A tray rack stands beside each flank of a ride-on field machine, in an upright 40 mm square socket. This part holds the socket out from the frame.

Distances are from the machine's middle plane. Two upright plates, each 4 mm thick, have their inner faces at 216 and 328 mm; openings can be cut in both. The socket's near face is at 460 mm. Just outside the first plate a strut 20 mm wide and 30 mm high lands on the part's rear face, and its force passes into that plate.

Rack and trays weigh 190 N, centred at 692 mm; allow double on bumps. Someone may also pull with 200 N at the rack's top, 1,100 mm up, in any direction. Outdoor use, 600 a year.

The pull at the rack's top can bend this arm or twist it, depending on its direction. A closed square tube suits both, so I use 30 × 30 × 3 mm in S355, sawn square to 252 mm with no other work.

It runs through both plates and is welded to each, so the moment is taken as a couple between them. It starts 8 mm inside the first plate, which leaves room for a seam there, and ends flat on the socket.

The worst section is at the outer plate. Doubled weight gives 380 N × 0.36 m = 137 N m, and an outward pull adds 220 N m. On a section modulus of about 2,450 mm³, with the tube's rounded corners, that is 146 MPa. A fore-and-aft pull twists the tube, with 51 MPa of shear, and also bends it sideways: the rack's posts stand at 868 mm, so that is 200 N × 0.536 m = 107 N m. With the doubled weight's 137 N m, the bending stress is at most 100 MPa and the equivalent stress 133 MPa. Both cases leave ample margin in S355.

The model, in FreeCAD:

```python
"""Outrigger. z runs outward from its inner end, which lies 208 mm from the machine's middle plane."""

import FreeCAD as App
import Part
from FreeCAD import Vector

SIDE_Y = 216
BOX = (40, 40, 2)
OUTRIGGER = (30, 30, 3)
SOCKET_Y = 480


def oblong(x0, x1, y0, y1, z0, z1, radius):
    block = Part.makeBox(x1 - x0, y1 - y0, z1 - z0, Vector(x0, y0, z0))
    upright = [e for e in block.Edges if e.BoundBox.ZLength > (z1 - z0) / 2]
    return block.makeFillet(radius, upright)


def box_section(w, h, wall, z0, z1):
    outer = oblong(-w / 2, w / 2, -h / 2, h / 2, z0, z1, 1.5 * wall)
    inner = oblong(wall - w / 2, w / 2 - wall, wall - h / 2, h / 2 - wall, z0, z1, wall / 2)
    return outer.cut(inner)


start = 0
end = SOCKET_Y - BOX[0] / 2 - SIDE_Y + 8

result = box_section(*OUTRIGGER, start, end)
Part.show(result)
```
